- Raises a data radio above a quadcopter's top deck so that its USB plug can enter from below.
- Datum: deck centre, on its upper face; y to the tail.
- Radio: 18 mm wide, 56 mm long, 11 mm high, 22 g, taped on by its underside. A USB-C socket is in the middle of that face.
- The plug's body is 12 × 6.5 mm and 18 mm long, its long side along y. It comes up through a 10 × 16 mm opening in the deck.
- M3 screws with nuts below the deck at (0, ±38).
- A rain cover leaves 37 mm of height over the deck.
- An antenna on the radio's front adds 6 g.
- One per aircraft, 12 a year.

The plug's 18 mm body sets the height. At 21 mm the whole body stands above the deck, so only its lead bends below. The radio's top is then at 32 mm, under the cover.

The shape is a simple arch, as wide as the radio (18 mm) and about 60 mm long at the top, so the radio lies on it fully. Top and legs are about 2.5 mm thick. The legs lean in by 8° from the vertical, which stiffens the arch along its length. Feet 3 mm thick run out to y = ±44 for the screws, and the heads clear the legs by about 2.5 mm. A 10 × 16 mm opening in the top passes the plug.

I print it in nylon on its side, so that each layer runs round the arch's corners and they don't split.

The part in build123d (millimetres):

```python
"""Radio bridge."""

from build123d import *

M3_CLEAR = 3.4
FOOT_T = 3
BRIDGE_W, BRIDGE_H, BRIDGE_L, BRIDGE_SCREWS = 18, 21, 60, [(0, -38), (0, 38)]
USB_WAY = (10, 16)

with BuildPart() as part:
    with BuildSketch(Plane.YZ):
        Rectangle(BRIDGE_L + 28, FOOT_T, align=(Align.CENTER, Align.MIN))
        Trapezoid(BRIDGE_L + 6, BRIDGE_H, 82, align=(Align.CENTER, Align.MIN))
        Trapezoid(BRIDGE_L + 1, BRIDGE_H - 2.5, 82, align=(Align.CENTER, Align.MIN), mode=Mode.SUBTRACT)
    extrude(amount=BRIDGE_W / 2, both=True)
    with BuildSketch():
        RectangleRounded(*USB_WAY, 2)
    extrude(amount=BRIDGE_H, mode=Mode.SUBTRACT)
    with Locations(*BRIDGE_SCREWS):
        Hole(M3_CLEAR / 2)

result = part.part
```
